- Moves one finger of an electric gripper. Two identical pieces face each other across a pinion.
- Datum: the gripper's centre line at its mounting face; z toward the fingertips, x the opening direction. Positions are for the gripper shut.
- Guide way: floor at z = 55, roof at z = 65, walls at y = 7.95 and 17.05. The gripper's body spans x = ±39, and the jaw may not stick out at either end of its 14 mm travel.
- Pinion on the centre line: module 1, 18 teeth, 20°, 9 wide. When shut, one of its teeth points at the jaw at x = 0.
- The roof is 6 thick and has a round-ended slot, 34 × 6.6, centred at x = 19, y = 13.75. Its ends stop the travel.
- The finger sits above the roof at z = 71.3 on two M3 screws at x = 7 and 17, y = 13.75.
- Grip force 45 N at z = 145. Greased, some dust.
- 400 a year.

The finger's force acts about 85 mm above the middle of the way and tries to tip the jaw. A long rack resists best, so it takes all that the body allows: 78 − 14 = 64 mm. Its ends then press on floor and roof with about 45 × 85 / (2/3 × 64) = 90 N.

Rack and lug are one piece of C45, milled from flat bar before the teeth are cut. The lug is only 6.5 wide, which leaves 1.75 beside an M3 thread; steel is safer there than aluminium, and wears better at the teeth.

The rack is 9.95 high and has 0.05 of play at each wall. Thirteen tooth gaps cover the travel, with the middle one at x = 0 to receive the pinion's tooth.

The lug is 20 long with round ends, so it uses the 34 mm slot as a stop at both ends. It stands 0.3 above the roof and keeps the finger from rubbing.

The part in FreeCAD (millimetres):

```python
"""Jaw. A rack with the lug that carries a finger, as it stands with the gripper shut."""

from math import pi, radians, tan
import FreeCAD as App
import Part
from FreeCAD import Vector

PITCH = {2: 0.4, 3: 0.5, 4: 0.7, 5: 0.8, 6: 1, 8: 1.25, 10: 1.5}
BODY_L = 78
BODY_TOP = 65
COVER_T = 6
RACK_H = 10
MODULE = 1
PINION_TEETH = 18
BACKLASH = 0.08
PINION_R = MODULE * PINION_TEETH / 2
STROKE = 14
RACK_L, RACK_X = BODY_L - STROKE, -STROKE / 2  # as long as the body lets it be
RACK_BACK, RACK_GAPS, SLIDE_PLAY = 17, 13, 0.05
LUG_L, LUG_W, LUG_X, LUG_SCREWS, LUG_PROUD = 20, 6.5, 12, 10, 0.3
LUG_Y = RACK_BACK - LUG_W / 2
LUG_TAP = 6.5
Z_RACK = BODY_TOP - RACK_H
Z_FINGER = BODY_TOP + COVER_T + LUG_PROUD
DOWN = Vector(0, 0, -1)


def bored(shape, places, d, depth):
    return shape.cut([Part.makeCylinder(d / 2, depth, p, DOWN) for p in places])


def tapped(shape, places, m, depth):
    """Blind threads, drilled three pitches deeper."""
    shape = bored(shape, places, m, depth)
    return bored(shape, places, m - PITCH[m], depth + 3 * PITCH[m])


def lug_holes(z):
    return [Vector(LUG_X + side * LUG_SCREWS / 2, LUG_Y, z) for side in (1, -1)]


def slot(length, width, x, y, z):
    """A face with round ends, long along x, centred on x, y."""
    r = width / 2
    a = length / 2 - r
    return Part.Face(Part.Wire([
        Part.LineSegment(Vector(x - a, y - r, z), Vector(x + a, y - r, z)).toShape(),
        Part.Arc(Vector(x + a, y - r, z), Vector(x + a + r, y, z), Vector(x + a, y + r, z)).toShape(),
        Part.LineSegment(Vector(x + a, y + r, z), Vector(x - a, y + r, z)).toShape(),
        Part.Arc(Vector(x - a, y + r, z), Vector(x - a - r, y, z), Vector(x - a, y - r, z)).toShape(),
    ]))


flank, half = tan(radians(20)), pi * MODULE / 4 + BACKLASH / 2
tip, root = -1.1 * MODULE, 1.25 * MODULE

jaw = Part.makeBox(
    RACK_L, RACK_BACK - PINION_R + MODULE, RACK_H - SLIDE_PLAY,
    Vector(RACK_X - RACK_L / 2, PINION_R - MODULE, Z_RACK),
)
gaps = []
for i in range(RACK_GAPS):
    x = (i - (RACK_GAPS - 1) / 2) * pi * MODULE
    points = [
        Vector(x + side * (half - flank * y), PINION_R + y, Z_RACK)
        for side, y in ((-1, tip), (1, tip), (1, root), (-1, root))
    ]
    gap = Part.Face(Part.makePolygon(points + points[:1]))
    gaps.append(gap.extrude(Vector(0, 0, RACK_H)))
jaw = jaw.cut(gaps)

lug = slot(LUG_L, LUG_W, LUG_X, LUG_Y, Z_RACK).extrude(Vector(0, 0, Z_FINGER - Z_RACK))
jaw = jaw.fuse(lug).removeSplitter()
jaw = tapped(jaw, lug_holes(Z_FINGER), 3, LUG_TAP)

result = jaw
Part.show(result)
```
